Please design the inner of two hoops that carry a pair of headphones over the head. Both turn on the same two pivots, so take the line through these as datum. Each pivot is a 5 mm shank. A 12 mm disc spring presses on the hoop's inner face there with 160 N, and the outer hoop lies against its outer face.

The outer hoop's inner faces are 126 mm apart, and its crown is 96 mm above the pivots on the inside. Yours must nest within it and leave at least 90 mm of height for the head.

The earpieces hang 44 mm below the pivots, 91 mm apart at rest. Spread to 145 mm, this hoop alone should press with 1 to 2.5 N. It must spring back after 3.6 N. It touches hair and skin. We need 20,000 a year.

The hoop is a spring first, so the strip's section comes from the force. I take aluminium 7075-T6, 14 × 1 mm: EI = 71,000 × 14/12 = 82,800 N·mm². With a 62 mm inside radius and 30 mm straight legs, the earpieces open about 34 mm per newton, so 54 mm of spread gives 1.6 N.

At 3.6 N the crown sees 3.6 × 136 = 490 N·mm, or 210 MPa, well under the alloy's 500 MPa or so.

Outside, the legs measure 126 mm and the crown reaches 93 mm, which leaves 3 mm under the outer hoop. Inside, the head has 92 mm.

The ends stay flat and parallel so that the hoop can turn. They are rounded at 7 mm radius, which covers the 12 mm disc, and their 5.2 mm holes run freely on the shanks. One thickness throughout lets us pierce and blank the hoop from strip, roll it, tumble the edges and anodise it.

CAD program (FreeCAD, mm):

```python
"""Inner band."""

import FreeCAD as App
import Part
from FreeCAD import Vector

BAND_W, BAND_T, BAND_HOLE = 14, 1, 5.2
INNER_R, INNER_LEG = 62, 30  # inside radius; straight from the pivot to the bow
radius = INNER_R
leg = INNER_LEG

y = -BAND_W / 2
outer = radius + BAND_T
bow = Part.Wire([
    Part.Arc(Vector(radius, y, leg), Vector(0, y, leg + radius), Vector(-radius, y, leg)).toShape(),
    Part.LineSegment(Vector(-radius, y, leg), Vector(-outer, y, leg)).toShape(),
    Part.Arc(Vector(-outer, y, leg), Vector(0, y, leg + outer), Vector(outer, y, leg)).toShape(),
    Part.LineSegment(Vector(outer, y, leg), Vector(radius, y, leg)).toShape(),
])
part = Part.Face(bow).extrude(Vector(0, BAND_W, 0))

for x in (radius, -radius - BAND_T):
    side = Part.makeBox(BAND_T, BAND_W, leg, Vector(x, -BAND_W / 2, 0))
    end = Part.makeCylinder(BAND_W / 2, BAND_T, Vector(x, 0, 0), Vector(1, 0, 0))
    hole = Part.makeCylinder(BAND_HOLE / 2, BAND_T, Vector(x, 0, 0), Vector(1, 0, 0))
    part = part.fuse(side.fuse(end).cut(hole))

result = part.removeSplitter()
Part.show(result)
```
